Flight sensors must not feel the rotors, which shake a drone at 64 to 97 Hz. This part carries them inside a closed drum, on four soft dampers of 1.2 N/mm each.

Datum: the drum's centre. The dampers stand at x = ±75, y = ±52, with M4 threads in their tops. On the part go, by foam tape:

- flight controller, 44 × 84 mm, 49 g, at the centre
- telemetry radio, 28 × 54 mm, 24 g
- control receiver, 32 × 18 mm, 9 g
- two radio switches, 26 × 14 mm, 4 g each

A satellite receiver, 54 mm across and 34 g, stands on an 8 g mast with an M4 thread in its foot. It must stay clear of the radio's upright aerial. Keep within x = -95 to 140 and y = ±90; other fittings stand beyond. Aerials and a compass are close by. 24 a year.

Compass and aerials rule out steel and argue against any metal sheet, so I take phenolic laminate. It is stiff, does not conduct, and is drilled and routed from sheet without tooling.

At 180 × 130 mm the tray holds every unit side by side and keeps 11 to 13 mm of material outside the damper holes. It stays inside the room on all sides. Corners are rounded to 10 mm.

With 2 mm thickness it weighs about 65 g. Units, mast and part of the dampers bring the moving mass to 0.2 kg. Four dampers give 4.8 N/mm, so it swings at √(4,800 / 0.2) / 2π = 25 Hz, well under the rotors' 64 Hz.

Five 4.3 mm holes take M4 screws: four for the dampers and one for the mast at x = 58, y = -12. That puts the satellite receiver on the opposite side from the radio. The taped units need no holes, so they can move when a type changes.

The part in OpenSCAD (millimetres):

```openscad
// Tray.

$fn = 96;

HOLE_4 = 4.3;  // clearance hole
TRAY = [180, 130, 2];
DAMPER_PITCH = [150, 104];
MAST_AT = [58, -12];
SIDES = [1, -1];

function corners(pitch, centre = [0, 0]) =
    [for (x = SIDES, y = SIDES) centre + [x * pitch[0] / 2, y * pitch[1] / 2]];

TRAY_HOLES = concat(corners(DAMPER_PITCH), [MAST_AT]);
TRAY_CORNER = 10;

module rounded_rectangle(size, r) {
    offset(r = r)
        square([size[0] - 2 * r, size[1] - 2 * r], center = true);
}

linear_extrude(height = TRAY[2])
    difference() {
        rounded_rectangle(TRAY, TRAY_CORNER);
        for (at = TRAY_HOLES)
            translate(at)
                circle(d = HOLE_4);
    }
```
